Wheel hubs, a pulley, spacers and bearing rings sit in a row on a robot's hollow aluminium track shaft, and this part clamps them against the shaft's head. The shaft is 40 mm across and threaded M40 × 1 over its last 7.5 mm. The last hub's face, which is the datum, lies 5.4 mm inside the shaft's end, at the bottom of a round recess in a plastic wheel, 48.9 mm across and 5.5 mm deep; nothing may stand out of it, and a tool can reach in only from the end. Side forces on the track come to 400 N, so 2 kN of clamping is wanted, through shocks and reversals. Yearly need: four.

The recess decides the shape. A ring of 48 mm outside diameter leaves about 0.5 mm all round, and at 5 mm thick it ends 0.5 mm below the wheel's face.

No spanner can grip its outside in there, so four slots, 5 mm wide and 2 mm deep, cross the outer face for a pin or claw spanner. Under them 3 mm of full ring remains.

The ring is only 4 mm wide from thread to rim. I turn it from C45 steel, which is stronger than 6061 aluminium and less apt to gall on the aluminium shaft's thread. Nearly five turns of the 1 mm pitch engage. Friction alone could let the nut work loose under shocks and reversals, so it is set with medium thread lock on clean, dry threads. The 2 kN presses on π/4 × (48² − 40²) = 550 mm² of face, less its chamfer, so under 5 MPa on the hub. Thread and clamping face are cut in one set-up, so the face runs square and the stack isn't bent.

CAD program (build123d, mm):

```python
"""Shaft nut."""

from functools import cache
from math import hypot
from build123d import *

LEAD_IN = 0.5
HOLLOW_D = 40
NUT_D = 48
NUT_T = 5
NUT_SLOTS = (4, 5, 2)


def turned(profile, mode=Mode.ADD):
    """Revolves (radius, z) corners about z; a third number chamfers that corner."""
    with BuildSketch(Plane.XZ) as section:
        Polygon(*chamfered(profile), align=None)
    revolve(section.sketch, Axis.Z, mode=mode)


def chamfered(profile):
    points = []
    for before, (r, z, *size), after in zip([profile[-1], *profile], profile, [*profile[1:], profile[0]]):
        for near in (before, after) if size else ():
            step = size[0] / hypot(near[0] - r, near[1] - z)
            points.append((r + (near[0] - r) * step, z + (near[1] - z) * step))
        points += [] if size else [(r, z)]
    return points


def ring(bore_d, d, z0, z1, edge=0.0):
    broken = (edge,) if edge else ()
    return [(bore_d / 2, z0), (d / 2, z0, *broken), (d / 2, z1, *broken), (bore_d / 2, z1)]


SHAFT_NUT = ring(HOLLOW_D, NUT_D, 0, NUT_T, LEAD_IN)


def nut_slot():
    with BuildSketch() as shape:
        with Locations(((HOLLOW_D + NUT_D) / 4, 0)):
            SlotCenterToCenter(NUT_D - HOLLOW_D, NUT_SLOTS[1])
    return shape.sketch


@cache
def make_shaft_nut():
    count, _, deep = NUT_SLOTS
    with BuildPart() as part:
        turned(SHAFT_NUT)
        with BuildSketch(Plane.XY.offset(NUT_T)):
            with PolarLocations(0, count):
                add(nut_slot())
        extrude(amount=-deep, mode=Mode.SUBTRACT)
    return part.part


result = make_shaft_nut()
```
